A serving robot's base needs a lid that is also the floor and the rear wall of the slot through which its lidar looks out. Heights count from the steel plate under the lid; lengths count from the drive axle.

The skirt round it offers a ledge 3 mm up and an opening 438 mm wide that begins 237 mm ahead of the axle with a bowed front. The lidar has a 56 mm square base centred 96 mm ahead and scans 21 mm up; it must see 235 degrees, so nothing may rise above the lid ahead of a line 20 mm behind the axle. The slot's ceiling is 41 mm up. A dark plate, 180 x 108 mm, will lie round the lidar, centred 79 mm ahead. Four M3 screws, 50 mm ahead and 44 and 78 mm to either side of the middle, will hold it through the lid to the steel plate, which has three more M3 threads 180 mm ahead: one in the middle and one 180 mm to either side. Spilled drinks must not run back into the electronics, and a cleaning hand may press with 50 N. We need 1,500 a year.

A flat lid and an upright wall in one piece leave no joint between them where a spill could run through. ABS, injection moulded and pulled straight up, gives both without a slide.

The lid is 3 mm thick and lies on the skirt's ledge, its top 6 mm above the plate, with a 0.3 mm seam round its edge. Four ribs and the screw feet reach down to the plate, so a pressing hand is carried there and not by the lid's span. The ribs are 1.6 mm thick, about half the wall, to keep sink marks off the visible face.

The rear edge turns up 31.5 mm and stops 3.5 mm below the ceiling. Its wall thins from 3.5 to 2.4 mm as draft. Between the two ends it stands 7 mm farther back, at 27 mm behind the axle. A 62 mm square opening clears the lidar by 3 mm all round. Three screws hold the front, and those of the dark plate hold the middle.

Left open, the 3 mm gap round the lidar lets drink down onto the steel plate and back under the rear edge, which stands 3 mm above it, and the seam leads past both ends of the wall and, between lid and ledge, onto the same plate. So a strip of closed-cell foam, 4 mm thick and 6 mm high, is pushed into the gap once the front screws are in. It stands on the steel plate, squeezed by a quarter between lid and lidar, and the dark plate keeps it in. The lid is lowered into a bead of neutral-curing silicone in the corner of the ledge, which fills the seam round its edge; more silicone closes the seam up both ends of the wall. To lift the lid again, the silicone must be cut, and laid anew afterwards.

CAD program (CadQuery, mm):

```python
"""Top cover. The robot faces -y; y = 0 is the drive axle and z = 0 the floor, so the top of the steel plate lies at z = 208."""

import math
import cadquery as cq

SIDES = (-1, 1)
WALL = 3                                        # large mouldings
SEAM = 0.3                                      # between two covers; silicone closes it
CLEAR = {2: 2.4, 3: 3.4, 4: 4.5, 5: 5.5, 6: 6.6, 8: 9}   # ISO 273 clearance holes


def pairs(*spots):
    """Each (x, ...) with its mirror image across the middle of the robot."""
    return [(side * x, *rest) for x, *rest in spots for side in SIDES]


def mirrored(half):
    """The corners of a symmetric outline from those of its +x half."""
    return half + [(-x, y) for x, y in half[::-1]]


def tan(angle):
    return math.tan(math.radians(angle))


BASE_PLAN = (242, -260, 265, 105, 1150, 66)
BASE_TOP = 214
RISER_TOP = 245.5
LEDGE_Z = 208
REBATE_IN = 23
GAP_Y = 20                                      # the lidar gap is open ahead of this: 235 degrees of view
JAMB = (8, 7)                                   # the gap's rear wall lies between two jambs so wide, and so far behind them
COVER_SCREWS = [(-180, -180), (0, -180), (180, -180)]
LIDAR_Y = -96
LIDAR_W = 56
GUARD_SCREWS = pairs((78, -50), (44, -50))


def plan(sizes, inset=0, z=0):
    """An outline with a bowed front and round corners."""
    half, front, rear, corner, bow, heel = sizes
    bow_y = front + bow
    reach = bow - corner
    x = half - corner
    y = bow_y - math.sqrt(reach ** 2 - x ** 2)
    corner, heel, half, rear = corner - inset, heel - inset, half - inset, rear - inset
    nose = (x + corner * x / reach, y + corner * (y - bow_y) / reach)
    flank = (half, y)
    turn = (half, rear - heel)
    tail = (half - heel, rear)
    return (
        cq.Workplane("XY", origin=(0, 0, z))
        .moveTo(-nose[0], nose[1])
        .threePointArc((0, front + inset), nose)
        .tangentArcPoint(flank, relative=False)
        .lineTo(*turn)
        .tangentArcPoint(tail, relative=False)
        .lineTo(-tail[0], tail[1])
        .tangentArcPoint((-turn[0], turn[1]), relative=False)
        .lineTo(-flank[0], flank[1])
        .tangentArcPoint((-nose[0], nose[1]), relative=False)
        .close()
        .val()
    )


def ruled(*outlines):
    return cq.Solid.makeLoft(list(outlines), True)


def peg(at, length, d, draft):
    """An upright round from at, d across at its start and narrowing by draft."""
    return cq.Solid.makeCone(d / 2, d / 2 - length * tan(draft), length, cq.Vector(*at))


def rib(x, y0, y1, z, high, thick):
    """A drafted rib whose crest runs from y0 to y1; its root lies high above."""
    grow = 2 * high * tan(0.7)
    return (
        cq.Workplane("XY", origin=(x, (y0 + y1) / 2, z))
        .rect(thick, y1 - y0)
        .workplane(offset=high)
        .rect(thick + grow, y1 - y0 + grow)
        .loft(ruled=True)
    )


def gap_outline(grow, z):
    """The lidar gap in plan: it reaches back between the two jambs."""
    x, y = BASE_PLAN[0] - REBATE_IN - JAMB[0] + grow, GAP_Y + grow
    half = [(300, -300), (300, y), (x, y), (x, y + JAMB[1])]
    return cq.Wire.makePolygon([cq.Vector(*corner, z) for corner in mirrored(half)], close=True)


under = BASE_TOP - WALL
cover = cq.Workplane(
    obj=ruled(plan(BASE_PLAN, REBATE_IN + SEAM, under), plan(BASE_PLAN, REBATE_IN + SEAM + 0.5, RISER_TOP))
)

# A flat lid, whose rear edge turns up as the wall of the lidar gap
cover = cover.intersect(
    cq.Workplane(obj=ruled(gap_outline(WALL + 0.6, under - 1), gap_outline(WALL, RISER_TOP + 1)))
)
cover = cover.cut(
    cq.Workplane(obj=ruled(gap_outline(-1, BASE_TOP), gap_outline(0, BASE_TOP + 1), gap_outline(0.6, RISER_TOP + 1)))
)

# Feet and ribs stand on the support plate
for x, y in COVER_SCREWS:
    cover = cover.union(cq.Workplane(obj=peg((x, y, LEDGE_Z), WALL, 11, -5)))
for x, y in GUARD_SCREWS:
    cover = cover.union(cq.Workplane(obj=peg((x, y, LEDGE_Z), WALL, 7, -5)))
for x, in pairs((95,), (165,)):
    cover = cover.union(rib(x, -165, 10, LEDGE_Z, WALL, 1.6))
for x, y in COVER_SCREWS:
    cover = cover.cut(cq.Workplane(obj=peg((x, y, LEDGE_Z + 2), 5, 6.4, -2)))
for x, y in COVER_SCREWS + GUARD_SCREWS:
    cover = cover.cut(cq.Workplane(obj=peg((x, y, LEDGE_Z), 7, CLEAR[3], -1)))

# The gap that this leaves round the lidar takes a foam strip, 4 thick and 6 high
cover = cover.cut(
    cq.Workplane("XY", origin=(0, LIDAR_Y, under))
    .box(LIDAR_W + 6, LIDAR_W + 6, WALL, centered=(True, True, False))
    .edges("|Z")
    .fillet(6)
)

result = cover
```
